- Carries the small gear motor that makes an animatronic blink.
- Datum: the motor's shaft axis, which lies level and fore-and-aft.
- Motor: 42 mm across, 98 mm long, 0.44 kg, about 2 N m. Its face has a boss of 12 x 2 mm and four M4 threads, 8 mm deep, 16 mm apart across and 28 mm apart in height.
- Support: the flat top of a steel beam, 25 mm wide, 106 mm below the axis.
- The motor sits behind; a crank with a throw of 15 mm turns 6 mm in front.
- Screws are driven from the front, between two upright plates 25 mm apart.
- Inside the head, warm and damp. 40 a year.

A flat upright bracket does this, laser-cut from 4 mm S235 and welded to the beam. The motor's weight, about 4.3 N acting some 50 mm behind, bends the 25 mm wide foot with only about 3 MPa. The crank loads it more: 2 N m at a throw of 15 mm pulls sideways with about 133 N, up to 121 mm above the beam, and bends the foot edgewise with 16,100 N mm / 417 mm³, about 39 MPa. S235 yields at 235 MPa, so there is no need for ribs or a folded edge.

It is 48 mm wide, 3 mm more than the motor at each side, and runs from the beam to 24 mm above the axis, 130 mm in all. A 14 mm hole clears the boss and the shaft.

Four 4.5 mm holes match the motor's threads. M4 x 10 screws pass the plate and keep 6 mm of thread. With 7 mm heads the narrow spacing measures 23 mm over the heads, so all four can be reached through the 25 mm gap.

The model, in CadQuery:

```python
"""Eye plate, drawn lying flat: the motor's shaft axis is z, y points up in the head, and the motor sits against the face at z = 4."""

import cadquery as cq

EYE = cq.Vector(-1795, 165, 1494)  # middle of the right eyeball; the motor's shaft axis lies at the same height, EYE.z
BEAM_TUBE = ("box", 25, 40, 2)
BEAM_UNDER = 1348
BEAM_TOP = BEAM_UNDER + BEAM_TUBE[2]
EYE_PLATE_T = 4
EYE_BOLTS = (16, 28)

bottom = BEAM_TOP - EYE.z
corner = 3

result = (
    cq.Workplane("XY", origin=(0, bottom, 0))
    .box(48, 24 - bottom, EYE_PLATE_T, centered=(True, False, False))
    .edges("|Z")
    .fillet(corner)
    .faces(">Z")
    .workplane(origin=(0, 0, 0))
    .hole(14)
    .faces(">Z")
    .workplane(origin=(0, 0, 0))
    .rarray(*EYE_BOLTS, 2, 2)
    .hole(4.5)
)
```
